Needed: 20,000 wheels a year for the first reduction in a steering servo, 5.3:1 from a motor pinion with 10 teeth of module 0.3 (shift +0.4) on 9.45 mm centres. Each turns at about 2,450 rpm in grease, carries 0.04 N m at stall and is pressed on a steel shank 3.025 mm across. Above the deck, the pinion's teeth lie at 0.1 to 1.7 mm and the next wheel passes at 1.9 mm, and a bearing post stands 8.4 mm from the wheel's axis.

The load is light: 40 / 7.95 = 5 N at the teeth, or about 45 MPa at the root over a 1.1 mm face. Brass C360 bears that and cuts quickly, so the wheel is turned and reamed from bar and hobbed, with no heat treatment. Its flanks have less to spare, an estimated 470 MPa against 520 allowed.

The ratio gives 53 teeth. With a shift of -0.4, opposite to the pinion's, they are 16.26 mm across and pass the bearing post with 0.27 mm to spare. At 1.1 mm thick the wheel fits within the pinion's length and keeps half a millimetre below the next wheel.

The bore is 3.0 H6, a press of 0.025 mm on the shank, chamfered 0.25 at both ends. Brass will yield a little round it. Backlash is 0.06 mm, generous because the stages that follow divide it down before it reaches the horn.

The model, in CadQuery:

```python
"""First wheel. Its underside is z = 0, which lies 0.3 mm above the deck."""

from math import acos, cos, pi, radians, sin, tan
import cadquery as cq

STAGE_1 = (0.3, 10, 53, 0.4, 0.06)
PRESSURE_ANGLE = 20


def wheel_of(stage):
    return stage[0], stage[2], -stage[3], stage[4]


def tip_d(gear):
    module, count, shift, _ = gear
    return module * (count + 2 + 2 * shift)


BORE_LEAD = 0.25
WHEEL_1_FACE, WHEEL_1_BORE = 1.1, 3


def polar(r, angle):
    return r * cos(angle), r * sin(angle)


def teeth(gear):
    """The outline of an involute spur gear with rounded roots, with a tooth on +X."""
    module, count, shift, thinning = gear
    angle = radians(PRESSURE_ANGLE)
    base, tip = module * count / 2 * cos(angle), tip_d(gear) / 2
    root = tip - 2.25 * module
    half = (pi / 2 + 2 * shift * tan(angle) - thinning / module) / count + tan(angle) - angle
    start = max(root + 0.25 * module, base)
    radii = [start + (tip - start) * (k / 4) ** 1.5 for k in range(5)]
    flank = [(r, half - tan(acos(min(base / r, 1))) + acos(min(base / r, 1))) for r in radii]
    foot, step = flank[0][1], 2 * pi / count
    rising = [(r, -a) for r, a in flank[1:]]
    falling = flank[-2::-1]
    tooth = rising + [(tip, 0), flank[-1]] + falling + [(root, step / 2), (start, step - foot)]
    outline = cq.Workplane("XY").moveTo(*polar(start, -foot))
    for k in range(count):
        points = [polar(r, a + k * step) for r, a in tooth]
        for middle, end in zip(points[::2], points[1::2]):
            outline = outline.threePointArc(middle, end)
    return outline.close()


gear = wheel_of(STAGE_1)
bore = WHEEL_1_BORE
face = WHEEL_1_FACE

result = (
    teeth(gear)
    .extrude(face)
    .faces(">Z")
    .workplane(origin=(0, 0, face))
    .hole(bore)
    .edges("%CIRCLE")
    .filter(lambda e: abs(e.radius() - bore / 2) < 0.01)
    .chamfer(BORE_LEAD)
)
```
